Two suction cups hang from each arm of a lifter's frame, and slide along it to suit the panel. Design the arm.

- Datum: the arm's middle, where a steel saddle with a 30.3 mm square opening holds it for good. The saddle's outer faces lie 24.6 mm either side.
- One carrier runs on each half. It is 80 mm long, with an inside 31.2 mm wide and 30.9 mm high, and is clamped by pinching the arm from top to bottom.
- Carriers must reach 310 mm from the datum and must not run off the end.
- Each cup hangs 55 mm further out than its carrier and 90 mm to one side. At proof load it pulls with 315 N, carrier included.
- Damp surroundings, frequent sliding.
- 20 a year.

Saddle and carriers both call for a 30 mm square outside. Stock hollow section, 30 x 30 x 2 in S235, gives that with no machining along its length, and welds to the steel saddle. Its tolerance is 0.5 mm, though: a tube of 30.5 mm still passes the carriers, but not the saddle's 30.3 mm opening. Measure the stock before it is cut, and use only lengths of up to 30.2 mm across.

The worst bending is at the saddle's face, with the cup about 344 mm out: 315 N x 0.344 m = 108 N m, or 60 MPa on a section modulus of about 1,800 mm³. The cup's sideways offset twists the tube with 28 N m, which adds only 9 MPa of shear.

The length follows from the travel. At 734 mm, a carrier's centre reaches 314 mm before it meets a stop.

The stop is an M5 screw through a 5.5 mm hole in the top wall, 9 mm from each end. The ends stay open, so its nut can be put in by hand. The arm is zinc-plated after welding.

The model, in OpenSCAD:

```openscad
// Cross arm.

$fn = 96;

CLEAR_5 = 5.5;
SECTION_R = 4;
ARM = 30;
ARM_WALL = 2;
ARM_L = 734;
STOP_INSET = 9;
SIDES = [-1, 1];
eps = 0.1;

module rounded_rectangle(w, h, r) {
    offset(r = r)
        square([w - 2 * r, h - 2 * r], center = true);
}

// Hollow section along X.
module box_tube(w, h, wall, r, length) {
    rotate([90, 0, 90])
        linear_extrude(height = length, center = true)
            difference() {
                rounded_rectangle(w, h, r);
                rounded_rectangle(w - 2 * wall, h - 2 * wall, r - wall);
            }
}

difference() {
    box_tube(ARM, ARM, ARM_WALL, SECTION_R, ARM_L);
    for (side = SIDES)
        translate([side * (ARM_L / 2 - STOP_INSET), 0, ARM / 2 - ARM_WALL - eps])
            cylinder(d = CLEAR_5, h = ARM_WALL + 2 * eps);
}
```
